Two spur gears drive a worm on our fire monitor, out in the spray. They are mounted on a flat plate, 98 × 56, and need closing in. The box will be packed with grease. We build 300 a year.

Take the worm's axis as datum. The second gear is 42 along the plate. Both are 45 over the tips and stand 15.5 above the gasketed joint. The plate has M4 fixing points at −21.5 and 63.5 along, each 21.5 to either side.

The worm's 10 mm end comes out through your part to a handwheel's hub or its extension, 18 across or more, which starts 20.5 above the joint. It turns slowly, sealed by a 10 × 2 O-ring. There is no load beyond knocks.

It is milled from 6061 flat bar: one pocket, one bore, four holes. At this number a casting would still need its joint face and ring seat machined.

The outside follows the plate, 98 × 56 with 6 mm corners. The pocket is a slot 48 wide, which goes round both gears with 1.5 to spare and suits a plain end mill. Its round ends leave full corners, and the 4.5 holes stand there with about 4 of metal on either side, outside the grease.

Depth is 16.5, 1 over the gears. The roof is 3.5 thick and brings the height to 20, so the handwheel's hub turns 0.5 above it.

That small gap does a job. The O-ring lies in a pocket open to the outside, 13.2 across and 2.4 deep, and the hub keeps it in. No inner groove has to be cut.

CAD program (CadQuery, mm):

```python
"""Gear cover."""

import cadquery as cq

SIDES = (-1, 1)
CLEAR = {3: 3.4, 4: 4.5, 5: 5.5, 6: 6.6, 8: 9, 10: 11, 12: 13}  # ISO 273 holes
MODULE = 1.5
GEAR_TEETH = 28
WORM_STUB = 10
GEAR_CENTRES = MODULE * GEAR_TEETH
CASE_W = 56
CASE_R = 6
CASE_H = 20
CASE_ROOM = 48
CASE_DEPTH = 16.5
STUB_POCKET = (13.2, 2.4)
CASE_SCREWS, CASE_BOLTS = ([(GEAR_CENTRES / 2 + i * (GEAR_CENTRES / 2 + 21.5), s * 21.5) for s in SIDES] for i in SIDES)  # the plate is tapped at the worm; through bolts with nuts at the second gear


room = (
    cq.Workplane("XY", origin=(GEAR_CENTRES / 2, 0, 0))
    .slot2D(GEAR_CENTRES + CASE_ROOM, CASE_ROOM)
    .extrude(CASE_DEPTH)
)

cover = (
    cq.Workplane("XY", origin=(GEAR_CENTRES / 2, 0, 0))
    .box(GEAR_CENTRES + CASE_W, CASE_W, CASE_H, centered=(True, True, False))
    .edges("|Z")
    .fillet(CASE_R)
    .cut(room)
    .faces(">Z")
    .workplane(origin=(0, 0, CASE_H))
    .cboreHole(WORM_STUB + 0.4, *STUB_POCKET)
    .faces(">Z")
    .workplane(origin=(0, 0, CASE_H))
    .pushPoints(CASE_SCREWS + CASE_BOLTS)
    .hole(CLEAR[4])
)

result = cover
```
